- Job: bring NMP solvent from a drum's flexible hose to a valve on the pump panel.
- Datum: the weld end at the panel, x = 0, z = 0. The pipe leaves it horizontally toward negative x. The hose fitting is welded on at x = -317, z = 450, and also points toward negative x.
- Mating ends: 19.05 outside, 15.85 inside.
- A return pipe of the same size lies in the same plane. It starts at z = 100, rises at x = -157 and runs out to x = -317 at z = 490. Don't touch it.
- A horizontal support bar passes beside the plane at z = 310, from x = -5 to -275. It must take the hose's pull off the valve.
- A clip-on liquid sensor, 40 long, needs a straight upright length.
- Suction duty, up to 20 L/min; built for 0.69 MPa. High-purity liquid.
- 80 a year.

Two pipes share one plane, so they have to nest. This one starts lower, passes under the return pipe and rises outside it at x = -237. The upright legs are then 61 apart, face to face, and the top runs 21.

That leg also crosses the support bar, 38 short of the bar's end, where a saddle can clamp it. It is straight for 374 mm, enough for saddle and sensor.

The pipe is one piece of 316L tube, 19.05 x 1.6, with two bends of radius 38. Wide bends and an unbroken bore matter on a suction line, where every loss comes off the pump's small margin. From the hose it only runs level or down, so no gas pocket forms along it. The last straight is 42 long, for the welding head. Electropolishing finishes the bore.

CAD program (OpenSCAD, mm):

```openscad
// Drum supply pipe, drawn flat: y here is the brief's z.
// The brief's datum, the weld end at the panel, lies at x = 1997, y = 870.

$fn = 96;
eps = 0.01;

PLATE = 3;
JAMB = 1992;
PIPE = 19.05; // 3/4 inch tube, wall 1.6
PIPE_BORE = 15.85;
PIPE_R = 38;
PANEL_X = JAMB + PLATE; // the panel's face
STAND_OFF = 72; // the plane of the pipes before it
PIPE_X = PANEL_X + STAND_OFF;
TEE = 30;
VALVE_END = 40;
VALVE_U = TEE + VALVE_END;
SUPPLY_ROW = 870;
DRUM_PIPE_U = 180;
TAIL_X = 1680;
SUPPLY_TAIL_Z = 1320;
SUPPLY_X = TAIL_X + 80;
ELBOW = DRUM_PIPE_U - VALVE_U - VALVE_END;

// straight length along x
module leg_x(d, x0, x1, y) {
    translate([x0, y, 0])
        rotate([0, 90, 0])
            cylinder(d = d, h = x1 - x0);
}

// straight length along y
module leg_y(d, x, y0, y1) {
    translate([x, y0, 0])
        rotate([-90, 0, 0])
            cylinder(d = d, h = y1 - y0);
}

// quarter bend about a centre, counterclockwise from the start angle
module bend(d, centre, start) {
    translate(centre)
        rotate(start)
            rotate_extrude(angle = 90)
                translate([PIPE_R, 0])
                    circle(d = d);
}

// round bar along the pipe's path, longer by over at both open ends
module bent_bar(d, over = 0) {
    leg_x(d, SUPPLY_X + PIPE_R - eps, PIPE_X - ELBOW + over, SUPPLY_ROW);
    bend(d, [SUPPLY_X + PIPE_R, SUPPLY_ROW + PIPE_R, 0], 180);
    leg_y(d, SUPPLY_X, SUPPLY_ROW + PIPE_R - eps, SUPPLY_TAIL_Z - PIPE_R + eps);
    bend(d, [SUPPLY_X - PIPE_R, SUPPLY_TAIL_Z - PIPE_R, 0], 0);
    leg_x(d, TAIL_X - over, SUPPLY_X - PIPE_R + eps, SUPPLY_TAIL_Z);
}

module drum_supply_pipe() {
    difference() {
        bent_bar(PIPE);
        bent_bar(PIPE_BORE, over = 1);
    }
}

drum_supply_pipe();
```
